A pool robot scrubs with a roller at its front, and this part is the roller's replaceable skin, 40,000 a year. It goes on a plastic tube 40 mm across and 252 mm long, between end flanges 45.8 mm across, without glue, and must not slip under 1 N m. The roller turns both ways at 100 rpm in a tunnel whose roof is 43.8 mm from the axis. The pool floor lies 43.6 mm below the axis with new tracks and comes nearer as their 3.5 mm lugs wear. The water holds chlorine and salt, and the skin should follow uneven tiles.

The skin has to bend over tiles and grip a smooth tube, so it is a soft TPE sleeve with fins, injection moulded in one piece. Four jaws draw outward off the fins.

The bore is 39.1 mm, so the sleeve stretches by 2.3 % on the tube, where it is blown on with air. With a compound of 5 N/mm² and a friction of 0.3, its 2.65 mm wall holds about 2.9 N m.

Fourteen rows of fins thin from about 2.1 mm at the root to 1.5 mm at the tip. Slits cut each row into twelve flaps, so one can fold over a tile edge while its neighbours stay upright. The rows lean 2 degrees toward the middle in a shallow chevron.

The moulded radius is 42.8 mm, or about 43.2 mm once the sleeve is stretched, which leaves 0.6 mm to the tunnel. But with the axis 43.6 mm above a flat floor, the tips stay about 0.4 mm off it until the lugs have worn by as much, and a new robot's roller does not scrub it. Fins long enough to press on the floor would rub in the tunnel. Before the skin is made, the chassis's designer must therefore set the roller's axis, and the tunnel with it, 1.3 mm lower and 1.4 mm further back, which keeps it 36 mm from the axis of the front wheel whose ring gear drives it. The skin is drawn for that place: the floor then lies 42.3 mm below the axis, the tips press about 0.9 mm into it with new tracks, and the 0.6 mm to the tunnel stays.

CAD program (CadQuery, mm):

```python
"""Front brush."""

import cadquery as cq

FINS = 14
FLAPS = 6
SLIT = 1.7
CHEVRON = 2
TUBE_D = 40
FRONT_BRUSH_R = 42.8
FRONT_BRUSH_Y = 126

radius = FRONT_BRUSH_R
half = FRONT_BRUSH_Y

root, step = TUBE_D / 2 + 1, half / FLAPS
comb = [(root, -0.5), (root + 4, -0.5)]
for k in range(FLAPS):
    comb += [
        (root + 4, k * step + SLIT / 2 - 0.1),
        (radius, k * step + SLIT / 2 + 0.1),
        (radius, (k + 1) * step - SLIT / 2 - 0.1),
        (root + 4, (k + 1) * step - SLIT / 2 + 0.1),
    ]
comb.append((root, half - SLIT / 2 + 0.1))

taper = (
    cq.Workplane("XY", origin=(0, 0, -1))
    .polyline([(root, 1.05), (radius + 1, 0.75), (radius + 1, -0.75), (root, -1.05)])
    .close()
    .extrude(half + 1)
)
blade = cq.Workplane("XZ").polyline(comb).close().extrude(2, both=True).intersect(taper)
fin = blade.rotate((0, 0, half / 2), (1, 0, half / 2), CHEVRON).intersect(
    cq.Workplane("XY").box(radius + 1, 20, half, centered=(False, True, False))
)
fins = [
    side.rotate((0, 0, 0), (0, 0, 1), 360 * k / FINS).val()
    for side in (fin, fin.mirror("XY"))
    for k in range(FINS)
]

brush = (
    cq.Workplane("XY")
    .cylinder(2 * half, TUBE_D / 2 + 2.2)
    .union(cq.Workplane("XY").newObject(fins))
    .cut(cq.Workplane("XY").cylinder(2 * half, TUBE_D / 2 - 0.45))  # it is stretched onto the tube
)

result = brush
```
